The cooker's drum tilts in an open bay, and the bay needs a back. Behind it runs a dry duct for cables, so it has to keep wash water out.

Heights are from the floor, depths from the wall's front face. The side walls are 750 mm apart and run from 100 to 1200 mm high. They end flush with the wall's back. The tops of the cabinets beside the bay, also at 1200 mm, start at the side walls' inner faces and run on back to the cover. The sloping bay floor meets the wall at about 113 mm. A drip ledge is welded across the wall's front between 185 and 205 mm and reaches 44 mm forward. A 40 mm frame tie crosses the duct between 1100 and 1140 mm and will lie against the wall's back. The duct is closed by a removable cover whose inner face is 49 mm back; a lip at the cover's top reaches 20 mm forward from its outer face, 50 mm back, at a height of 1200 mm, and needs something to lap over.

The drum housing swings past 27 mm in front of the wall at about 800 mm height. Staff hose and wipe this face every day. 200 a year.

With only 27 mm to the swinging housing, and daily wiping, the front above the drip ledge has to be one plain face with no rib or fastener. So it is a single 1.2 mm sheet of 304, 750 mm wide and 1100 mm high, welded to the side walls and the bay floor. It runs on 13 mm below the floor's seam, so that the seam isn't at an edge.

The duct's top is closed by the same sheet. It bends back at 1200 mm into a flange that ends 48 mm behind the front face, 1 mm short of the cover. The cover's lip then laps the flange by 18 mm, so that no seam along the cover faces upward. The flange's two ends do leave such a seam each, where they butt against the cabinets' tops, and the lip leaves its front 30 mm bare. The side walls stop at the wall's back, so each end must also be welded to the cabinet's top over its full 48 mm and ground flush, or water runs into the duct. The bend also stiffens the upper edge, and the frame tie backs the sheet just below.

One laser-cut blank and one bend make it. The inside radius equals the sheet's thickness. The lower edge is free, so it is broken by 0.2 mm for the hands that clean there; the break is made, but isn't drawn.

The part in CadQuery (millimetres):

```python
"""Rear wall, placed as in the cooker: x = 0 is the middle of the bay, y = 0 the cooker's front and z = 0 the floor.

The wall's front face, from which the brief measures depths, is at y = 1050; y runs back.
"""

import cadquery as cq

SKIN = 1.2
COVER = 1
BAY = 375  # half the width between the cabinets
DEPTH, BAY_DEPTH = 1100, 1050
BOTTOM = 100
TOP = 1200
BACK = DEPTH - COVER

result = (
    cq.Workplane("YZ")
    .workplane(offset=-BAY)
    .moveTo(BACK - COVER, TOP)
    .lineTo(BAY_DEPTH + 2 * SKIN, TOP)
    .tangentArcPoint((BAY_DEPTH, TOP - 2 * SKIN), relative=False)
    .lineTo(BAY_DEPTH, BOTTOM)
    .lineTo(BAY_DEPTH + SKIN, BOTTOM)
    .lineTo(BAY_DEPTH + SKIN, TOP - 2 * SKIN)
    .tangentArcPoint((BAY_DEPTH + 2 * SKIN, TOP - SKIN), relative=False)
    .lineTo(BACK - COVER, TOP - SKIN)
    .close()
    .extrude(2 * BAY)
)
```
